A pair of extension springs that balances a press head is anchored by this piece, two to a press and 600 a year. The spring axes are 66 mm apart; each ends in a hook of 6 mm wire, 38 mm across inside, and pulls with 570 to 800 N. Midway between them an M12 bolt pulls the other way. Turning the bolt must draw the piece 213 mm along it to tension the springs, with no separate nut to hold. From the bolt's axis there is 62 mm of room on one side and 90 mm on the other.

The piece must act as a small beam and as the bolt's nut. A round bar does both, and a hook sits well on it. I turn it from 25 mm mild steel, 88 mm long, so it reaches 44 mm to each side of the bolt and stays within the room.

The M12 thread is tapped straight across the middle. The bar's diameter gives it 25 mm of length, about two bolt diameters.

Two grooves, 7 mm wide and 2 mm deep, sit 33 mm either side of the bolt. They keep the 6 mm hooks in place while the springs are still slack, and keep the two pulls balanced. Outside each groove 7.5 mm of full bar remains as a collar.

The weakest section is at the tapped hole: 800 N × 33 mm = 26.4 Nm on 0.48 cm³, or 55 MPa. The ends are chamfered 1 mm, and the bar is zinc plated so that the thread runs freely.

CAD program (FreeCAD, mm):

```python
"""Yoke."""

import FreeCAD as App
import Part
from FreeCAD import Vector

SPRING_Y = (54, 120)
TAIL_PIN_D = 25
HOOK_GROOVE = (7, 2)
YOKE_Y = sum(SPRING_Y) / 2
YOKE_L = 88


def ring(bore, outside, height, z=0):
    base = Vector(0, 0, z)
    return Part.makeCylinder(outside / 2, height, base).cut(Part.makeCylinder(bore / 2, height, base))


YOKE_GROOVES = [YOKE_L / 2 + y - YOKE_Y for y in SPRING_Y]


def make_hook_pin(length, grooves):
    """A bar with a groove for each spring's hook."""
    pin = Part.makeCylinder(TAIL_PIN_D / 2, length)
    pin = pin.makeChamfer(1, [e for e in pin.Edges if isinstance(e.Curve, Part.Circle)])
    for z in grooves:
        pin = pin.cut(ring(TAIL_PIN_D - 2 * HOOK_GROOVE[1], TAIL_PIN_D, HOOK_GROOVE[0], z - HOOK_GROOVE[0] / 2))
    return pin


yoke = make_hook_pin(YOKE_L, YOKE_GROOVES)
for side in (1, -1):
    cross_hole = Part.makeCylinder(6, TAIL_PIN_D, Vector(0, 0, YOKE_L / 2), Vector(side, 0, 0))
    yoke = yoke.cut(cross_hole)

result = yoke
Part.show(result)
```
